Lower saloon floor of a 1:76 model bus, 12,000 a year. Millimetres: x/y from centreline (left positive) and nose; z from table.

Floor top 6.6; room ±15.4, but 14.6 beside left doors (y 5–24, 66–85.3). Dry 1.5 axles turn at z 6.5, y 33, 108.8, 128.7; 13 mm wheels run outboard of x 12.2, 8.4, 12.2. Over each, a body lug presses 21 N at z 15.4, x 14.2–15.6.

ABS base, top z 5.6: 2.2 wide holes at x 0, y 16, 39, 60, 114.8, 134.7. Screws at 0/5.3, 0/154.2 clamp between 6.2 cups (z 7.3) and bosses (z 8.3).

ABS furniture. Seats' 2.2 holes: -8.3/91.6, 0/97.5 at z 6.6; ±11/112.8 at z 15.4. Stair tenons 1.5×3: -3.25/27.5, -3.25/58. Driver's seat, hollow 3.2×4.3: -9.5/18.3. Soles: poles 5×23.6, 0/82; rails 9.6×2.6, 9.6/14.25, 9.6/23; rack 2.6×18.9, 13/58.7, foot 13/32.

A floor above the axles would lie at 8.3 mm, 1.7 mm too high. So the 1 mm floor stays at 6.6 and rises over the axles, wheels and screws. I mould it in grey ABS, which cements to the base and furniture.

The axles run in 1.7 mm slots, open below for assembly. Wheel boxes rise to 15.4 to meet the lugs. Inside them each wheel has its own well, whose 1 mm wall stands on the axle. The slot's roof is flat and the axle round, so they touch along a line, and 21 N dents the ABS. At a yield stress of about 40 MPa the axle beds in until the strip is 21 / (40 x 1) = 0.5 mm wide, which is about 0.05 mm deep; the 1 mm of room over the tyres allows that. The same walls stop the hubs sideways. The corners need a load test.

At each screw a 1 mm bridge fills the space between cup and boss, so the screw clamps solid material.

Pegs locate the base and the seat trays, a spigot takes the driver's seat, and slots with 0.1 mm of play a side take the soles and tenons. A bulkhead, a cab wall and a fare reader are moulded in. All of it draws vertically, with 1 degree of draft on the tall walls.

The model, in FreeCAD:

```python
"""Lower deck. A low floor, which rises only over the axles, the wheels and the screws."""

from math import copysign, radians, sqrt, tan

import FreeCAD as App
import Part
from FreeCAD import Vector

LENGTH = 159.5
HALF = 16.75
BOW = 70
CORNER = 2.5
NOSE_EXTRA = 0.6
SCREW_HOLE = 2.4
HEAD_ROOM = 4.2
SCREWS = [(0, 5.3), (0, 154.2)]
BOSS_Z = 8.3
PEG_D = 2
PLAY = 0.1
FLANGE = 0.8
HEAD = 30.5
DOORS = [14.25, 75.75]
DOOR_W = 17.5
AXLES = [33, 108.8, 128.7]
TYRE_D = 13
AXLE_Z, ARCH_R, ARCH_Z = TYRE_D / 2, 7, 7
AXLE_D = 1.5
SLOT = AXLE_D + 0.2
WELL_X = [12.2, 8.4, 12.2]
SHEET = 1  # wall of the ABS mouldings
PEG_FLOAT = 0.5  # a long moulding is set by one round hole; its other pegs float so far each way in slots
SLOT_TOP = AXLE_Z + AXLE_D / 2 + 0.05  # the axles run in slots of the lower deck, which the base closes
DECK_Z = SLOT_TOP - SLOT
FLOOR = DECK_Z + SHEET
DECK_INSET, INSIDE, DOOR_NOTCH = 1.5, 14, 14.4
CUP_R, CUP_TOP = HEAD_ROOM / 2 + SHEET, BOSS_Z - SHEET  # each screw clamps a cup of the base, and over it a bridge of the lower deck
BOX_TOP, WHEEL_BOXES = 15.4, [(7, 24.6, 41.4), (2.8, 100.4, 147)]  # inner x, from y, to y
WELL_L, WELL_TOP = 2 * ARCH_R + 0.8, ARCH_Z + ARCH_R
DECK_PEGS = [(0, 60), (0, 16)] + [(0, y + 6) for y in AXLES]  # cemented in the base, they keep the axle slots shut; the first locates it
BULKHEAD = (-INSIDE, INSIDE, 146.4, 148.1, FLOOR, HEAD)
CAB_WALL, FARE_READER = (-3.2, -1.8, 11.5, 22.5, FLOOR, 17.5), (0.7, 3.9, 10.9, 13.1, FLOOR, 22.3)
STAIR_X = -4
STAIR_T = 1.5
STAIR_TENONS = [(STAIR_X + STAIR_T / 2, y) for y in (27.5, 58)]
SEAT_W = 5.5
SEAT_SPAN = (-4.2, 2.4)
SEAT_WALL = 1.15
TENON = 3
SIDES = (1, -1)
SEAT_X = 8.3
AISLE = 2.6
MIDDLE_PEGS = [(-SEAT_X, 91.6), (0, 97.5)]
REAR_PEGS = [(s * 11, 112.8) for s in SIDES]
DRIVER = (-9.5, 19.2)
ROD_HOLE = 1.1
SOLE = 1.3
SOLE_GATE_ROOM = 1.4  # across the round pocket in a slot's end, which takes the gate vestige of the sole
POLE_X = 1.9
LOWER_POLES = [(POLE_X, 71.5), (POLE_X, 79.5), (-POLE_X, 92.5)]
ENTRANCE_RAILS, ENTRANCE_RAIL = [(9.6, 14.25), (9.6, 23)], (7, 9)  # width, height
RACK_X = 13
RACK_POSTS = (32, 50.5, 66.8)


def panel(u, v, width, height):
    """A rectangle of the floor's thickness."""
    return Part.makeBox(width, height, SHEET, Vector(u - width / 2, v - height / 2, DECK_Z))


def block(x0, x1, y0, y1, z0, z1, taper=1):
    """A drafted box, with these sizes at z0."""
    x, y, height = abs(x1 - x0) / 2, (y1 - y0) / 2, z1 - z0
    inset = height * tan(radians(taper))
    # a wedge narrows along its y axis, which is turned upright
    wedge = Part.makeWedge(-x, 0, -y, inset - y, inset - x, x, height, y, y - inset, x - inset)
    wedge.Placement = App.Placement(
        Vector((x0 + x1) / 2, (y0 + y1) / 2, z0), App.Rotation(Vector(1, 0, 0), 90)
    )
    return wedge


def pins(places, z, diameter=PEG_D, height=SHEET):
    """Pegs that stand at z, or the tools for holes that begin there."""
    return Part.makeCompound([Part.makeCylinder(diameter / 2, height, Vector(x, y, z)) for x, y in places])


def plan(inset=0, half=HALF, front=0, rear=LENGTH):
    """The body's outline from above: a bowed nose and round corners."""
    x = half - inset
    y = front + BOW - sqrt((BOW - inset) ** 2 - x**2)
    corners = [
        Vector(x, y, DECK_Z),
        Vector(x, rear - inset, DECK_Z),
        Vector(-x, rear - inset, DECK_Z),
        Vector(-x, y, DECK_Z),
    ]
    nose = Part.Arc(corners[-1], Vector(0, front + inset, DECK_Z), corners[0]).toShape()
    outline = Part.Wire(Part.makePolygon(corners).Edges + [nose])
    body = Part.Face(outline).extrude(Vector(0, 0, SHEET))
    uprights = [edge for edge in body.Edges if edge.BoundBox.ZLength > SHEET / 2]
    return body.makeFillet(max(CORNER - inset, 0.3), uprights)


def floor_plan():
    """The floor of the lower deck, notched for the doors."""
    floor = plan(DECK_INSET, front=NOSE_EXTRA)
    for y in [0] + DOORS:  # the first runs out at the nose
        floor = floor.cut(panel(HALF, y, 2 * (HALF - DOOR_NOTCH), DOOR_W + 2 * (FLANGE + 0.3)))
    return floor


def wheel_wells():
    """The hollows under the wheel boxes, and the axle slots. Each wheel has a walled well, whose wall bears on the axle."""
    front, rear = [
        block(x + SHEET, 2 * HALF, y0 + SHEET, y1 - SHEET, DECK_Z, BOX_TOP - SHEET) for x, y0, y1 in WHEEL_BOXES
    ]
    hollows = front.fuse(rear)
    width, length, growth = 2 * HALF, WELL_L + 2 * SHEET, 2 * BOX_TOP * tan(radians(1))
    for y, x in zip(AXLES, WELL_X):
        profiles = []
        for z, extra in ((DECK_Z, 0), (DECK_Z + BOX_TOP, growth)):
            u, v = (width + extra) / 2, (length + extra) / 2
            profiles.append(
                Part.makePolygon(
                    [
                        Vector(x + HALF - SHEET + i * u, y + j * v, z)
                        for i, j in ((-1, -1), (1, -1), (1, 1), (-1, 1), (-1, -1))
                    ]
                )
            )
        wall = Part.makeLoft(profiles, True)
        hollows = hollows.cut(wall).fuse(block(x, 2 * HALF, y - WELL_L / 2, y + WELL_L / 2, DECK_Z, WELL_TOP))
    hollows = hollows.fuse(hollows.mirror(Vector(0, 0, 0), Vector(1, 0, 0)))
    for y in AXLES:
        hollows = hollows.fuse(block(-HALF, HALF, y - SLOT / 2, y + SLOT / 2, DECK_Z, SLOT_TOP, 0))
    return hollows


def cup_rooms():
    """Open to each end of the lower deck."""
    half = CUP_R + 2 * PLAY
    return [
        block(x - half, x + half, *sorted((end, y + copysign(CUP_R + PEG_FLOAT, y - end))), DECK_Z, CUP_TOP)
        for (x, y), end in zip(SCREWS, (0, LENGTH))
    ]


def seat_hollow(x, y, places, z0, z1, play=0):
    half, (front, rear), wall = places * SEAT_W / 2, SEAT_SPAN, SEAT_WALL + play
    return block(x - half + wall, x + half - wall, y + front + wall, y + rear - wall, z0, z1)


(a, b, c), bridge, hump = RACK_POSTS, CUP_R + 2 * PLAY + SHEET, SLOT / 2 + SHEET

# floor, with slots for the soles of the poles and rails, and for the stair's tenons
pole_ys = [y for _, y in LOWER_POLES]
slots = [
    panel(0, (min(pole_ys) + max(pole_ys)) / 2, 2 * AISLE, max(pole_ys) - min(pole_ys) + 2 * (SOLE + PLAY)),
    panel(RACK_X + SOLE, (b + c) / 2, 4 * SOLE + 2 * PLAY, c - b + 2 * (SOLE + PLAY)),
    pins([(0, max(pole_ys) + SOLE), (RACK_X, c + SOLE)], DECK_Z, SOLE_GATE_ROOM),
]
slots += [
    panel(x + SOLE, y, ENTRANCE_RAIL[0] + 2 * SOLE + 2 * (SOLE + PLAY), 2 * (SOLE + PLAY)) for x, y in ENTRANCE_RAILS
]
slots += [panel(x, y, STAIR_T + 2 * PLAY, TENON + 2 * PLAY) for x, y in STAIR_TENONS]
deck = floor_plan()
for slot in slots:
    deck = deck.cut(slot)

# what stands on the floor
blocks = [
    block(s * x, s * (HALF - DECK_INSET - PLAY), y0, y1, FLOOR, BOX_TOP) for x, y0, y1 in WHEEL_BOXES for s in SIDES
]
blocks += [block(-SEAT_X, SEAT_X, y - hump, y + hump, FLOOR, SLOT_TOP + SHEET) for y in AXLES]
blocks += [block(x - bridge, x + bridge, y - CUP_R + PLAY, y + CUP_R - PLAY, FLOOR, BOSS_Z) for x, y in SCREWS]
blocks += [block(*BULKHEAD), block(*CAB_WALL), block(*FARE_READER)]
blocks += [seat_hollow(*DRIVER, 1, FLOOR, FLOOR + 1.5 * SHEET, PLAY)]  # the driver's seat goes over this spigot
for solid in blocks:
    deck = deck.fuse(solid)

# hollows beneath
for hollow in [wheel_wells(), *cup_rooms()]:
    deck = deck.cut(hollow)

# screw holes, pegs and the hole for the rack's front post
deck = (
    deck.cut(pins(SCREWS, CUP_TOP, SCREW_HOLE))
    .fuse(pins(DECK_PEGS, DECK_Z - SHEET))
    .fuse(pins(MIDDLE_PEGS, FLOOR))
    .fuse(pins(REAR_PEGS, BOX_TOP))
    .cut(pins([(RACK_X, a)], WELL_TOP, ROD_HOLE + PLAY, BOX_TOP))
)

result = deck.removeSplitter()
Part.show(result)
```
